- Lies between a turning steel nut flange and a nickel-plated aluminium plate, so that tightening doesn't scrape the plating.
- Datum: axis of the plate's 6.3 mm hole, whose edge is broken to 6.7 mm at the surface.
- The nut's shank is 6 mm in diameter and can shift 0.15 mm off the axis; its flange is 9 mm across.
- A wall on the plate stands 5.0 mm from the axis and must not be touched.
- The stack allows 0.4 to 0.6 mm of thickness.
- Load: 325 N, held for years and turned under load at each service.
- Environment: fluorinated dielectric liquid at 50 to 61 °C; nothing may leach out.
- Quantity: 4,000 a year.

Acetal slides well on steel and is softer than nickel, so the plating is spared. Its behaviour in the liquid still needs an extraction test. A stainless washer would carry the load more easily but could scratch the plating itself.

A plastic under lasting load wants a low stress, so I make the face as wide as the wall allows. At 9.2 mm outside it covers the whole flange when centred. The 6.3 mm bore lets it shift 0.15 mm on the shank, and the shank can shift as much again, so the edge reaches 4.9 mm at worst and misses the wall by 0.1 mm.

The loaded ring runs from the 6.7 mm hole edge to the 9 mm flange, 28.4 mm², which gives 325/28.4 = 11.5 MPa.

It is a flat ring, 0.5 mm thick, cut by laser from sheet with no tooling.

CAD program (OpenSCAD, mm):

```openscad
// Thrust washer. Keeps the turning flange off the frame's plating.

$fn = 96;

washer_d = 9.2;
washer_bore = 6.3;
washer_t = 0.5;

linear_extrude(washer_t)
    difference() {
        circle(d = washer_d);
        circle(d = washer_bore);
    }
```
